Please design the cover that closes the back of a pump's oil case. Heights count from the shaft axis, which is also the centre of the joint.

The case's flange is 174 mm wide at mid-height and 132 mm high, with sides leaning in 1.5 degrees above and below and R8 corners. Its opening is 162 x 118 mm, corners cut by 12.4 mm. Four M6 threads, 14 mm deep, lie 78 mm to each side and 57.5 mm up and down. A soft gasket, 1.6 mm thick when squeezed, goes between.

The cover carries a G1/2 sight glass with a 28 mm collar, centred on the oil level at +10 mm, and an M12 x 1.5 drain plug as low as is practical. The drive makes about 1 kW of heat, and the cover should help to shed it. Spray water outside, warm oil inside, no pressure. We build 5,000 a year.

Heat, a detailed shape and 5,000 a year point to die-cast aluminium A380, painted outside. Everything is drafted for one pull, and only the seal faces and holes are machined.

The flange is 5 mm thick and follows the outline of the case's. Behind it the cover is hollowed 11 mm deep under a 4 mm back wall. Upright fins stand 21 mm from the joint at 15 mm pitch. The two beside the sight glass are interrupted for it, and the middle one is only a low rib.

The glass sits on a 28 mm boss, 29 mm high, so its collar seats fully and a spanner turns clear of the fins. The drain boss is 23 mm high, for the same reason. Its hole is centred at −49 mm, so its lower edge lies within 2.5 mm of the floor of the hollow and little old oil stays behind. The screws sit in 11 mm spot faces on corner bosses, 12 mm from the joint.

The part in FreeCAD (millimetres):

```python
"""Rear cover."""

import math

import FreeCAD as App
import Part
from FreeCAD import Vector

M12 = (12, 1.5)
G1_2 = (20.96, 1.814)
DRAFT = 1.5
FLANGE_W = 174
FLANGE_H = 132
FLANGE_CORNER = 8
FIN_PITCH = 15
FIN_W = 4.6
ROOM_W = 162
ROOM_H = 118
ROOM_CORNER = 12.4
ROOM_FILLET = 4
REAR_SCREWS = [(x, z) for x in (-78, 78) for z in (-57.5, 57.5)]
M6_CLEAR = 6.6
LID_FLANGE, LID_H, LID_WALL, LID_FIN_H, LID_BOSS_H, LID_BOSS_D = 5, 15, 4, 21, 17, 14.4
LID_W, LID_TALL, LID_SEAT, LID_SEAT_D = 164, 124, 12, 11
GLASS_Z, GLASS_BOSS = 10, (28, 29)  # diameter and height of the boss
DRAIN_Z, DRAIN_BOSS = -49, (20, 23)  # at the bottom of the oil


def slope(degrees):
    return math.tan(math.radians(degrees))


def outline(corners, inset, z):
    """A closed wire at height z round the corners (x, y, radius), moved inwards by inset."""
    points = [Vector(x, y, z) for x, y, _ in corners]
    runs = []
    for i, (_, _, radius) in enumerate(corners):
        before = (points[i - 1] - points[i]).normalize()
        after = (points[(i + 1) % len(points)] - points[i]).normalize()
        half = before.getAngle(after) / 2
        inward = (before + after).normalize()
        corner = points[i] + inward * (inset / math.sin(half))
        r = radius - inset
        if r > 0:
            reach = r / math.tan(half)
            middle = corner + inward * (r / math.sin(half) - r)
            runs.append([corner + before * reach, middle, corner + after * reach])
        else:
            runs.append([corner])
    edges = []
    for run, following in zip(runs, runs[1:] + runs[:1]):
        if len(run) == 3:
            edges.append(Part.Arc(*run).toShape())
        edges.append(Part.LineSegment(run[-1], following[0]).toShape())
    return Part.Wire(edges)


def drafted(corners, height, draft, inset=0):
    """A solid that stands on z = 0 and narrows upwards."""
    bottom = outline(corners, inset, 0)
    top = outline(corners, inset + height * slope(draft), height)
    return Part.makeLoft([bottom, top], True, True)


def round_top(solid, height, radius):
    edges = [e for e in solid.Edges if e.CenterOfMass.z > height - 0.001]
    return solid.makeFillet(radius, edges)


def rectangle(w, low, high, corner=0):
    return [
        (-w / 2, low, corner),
        (w / 2, low, corner),
        (w / 2, high, corner),
        (-w / 2, high, corner),
    ]


def post(d, height, draft):
    """A drafted boss that is d across at its top, z = 0, and reaches down by height."""
    return Part.makeCone(d / 2 + height * slope(draft), d / 2, height, Vector(0, 0, -height))


def drafted_section(w, h, corner, draft=DRAFT):
    """A rounded section that is widest at its parting line."""
    top = w / 2 - h / 2 * slope(draft)
    right = [(top, -h / 2, corner), (w / 2, 0, 0), (top, h / 2, corner)]
    left = [(-x, y, r) for x, y, r in reversed(right)]
    return right + left


def opening():
    """The crankcase's rear opening, with its corners left for the screws."""
    x, y = ROOM_W / 2, ROOM_H / 2
    right = [
        (x - ROOM_CORNER, -y),
        (x, ROOM_CORNER - y),
        (x, y - ROOM_CORNER),
        (x - ROOM_CORNER, y),
    ]
    left = [(-x, y) for x, y in reversed(right)]
    return [(x, y, ROOM_FILLET) for x, y in right + left]


def rear_fin(height, low=0.75 - FLANGE_H / 2, high=FLANGE_H / 2 - 0.75):
    fin = drafted(rectangle(FIN_W + 0.8, low, high), height, 2.5)
    ends = [
        e
        for e in fin.Edges
        if e.CenterOfMass.z > height - 0.001 and abs(e.CenterOfMass.x) < 0.001
    ]
    fin = fin.makeFillet(6, ends)
    sides = [e for e in fin.Edges if e.CenterOfMass.z > 1 and abs(e.CenterOfMass.x) > 1]
    return fin.makeFillet(1.4, sides)


def lid_room():
    height = LID_H - LID_WALL
    return round_top(drafted(opening(), height, 4, inset=1.5), height, 1.5)


def rear_cover_blank():
    """The rear cover without its holes: z runs rearward, y up."""
    flange = drafted(drafted_section(FLANGE_W, FLANGE_H, FLANGE_CORNER), LID_FLANGE, 3)
    dome = drafted(rectangle(LID_W, -LID_TALL / 2, LID_TALL / 2, 12), LID_H, 3)
    lid = flange.fuse(round_top(dome, LID_H, 3))
    for k in range(-4, 5):
        if abs(k) > 1:
            lid = lid.fuse(rear_fin(LID_FIN_H).translated(Vector(k * FIN_PITCH, 0, 0)))
    for x in (-FIN_PITCH, FIN_PITCH):  # these stop short of the sight glass
        lower = rear_fin(LID_FIN_H, high=GLASS_Z - GLASS_BOSS[0] / 2)
        upper = rear_fin(LID_FIN_H, low=GLASS_Z + GLASS_BOSS[0] / 2)
        lid = lid.fuse(lower.translated(Vector(x, 0, 0)))
        lid = lid.fuse(upper.translated(Vector(x, 0, 0)))
    lid = lid.fuse(rear_fin(LID_H + 1.5))
    for x, y in REAR_SCREWS:
        boss = post(LID_BOSS_D - 1, LID_BOSS_H, DRAFT)
        lid = lid.fuse(boss.translated(Vector(x, y, LID_BOSS_H)))
    for y, (d, h) in (GLASS_Z, GLASS_BOSS), (DRAIN_Z, DRAIN_BOSS):
        lid = lid.fuse(post(d, h - 2, 3).translated(Vector(0, y, h)))
    return lid.removeSplitter().cut(lid_room())


lid = rear_cover_blank()
for x, y in REAR_SCREWS:
    lid = lid.cut(Part.makeCylinder(M6_CLEAR / 2, LID_BOSS_H + 1, Vector(x, y, -1)))
    lid = lid.cut(
        Part.makeCylinder(LID_SEAT_D / 2, LID_BOSS_H - LID_SEAT, Vector(x, y, LID_SEAT))
    )
for y, (d, _), (_, h) in (GLASS_Z, G1_2, GLASS_BOSS), (DRAIN_Z, M12, DRAIN_BOSS):
    lid = lid.cut(Part.makeCylinder(d / 2, h + 1, Vector(0, y, -1)))

result = lid.removeSplitter()
Part.show(result)
```
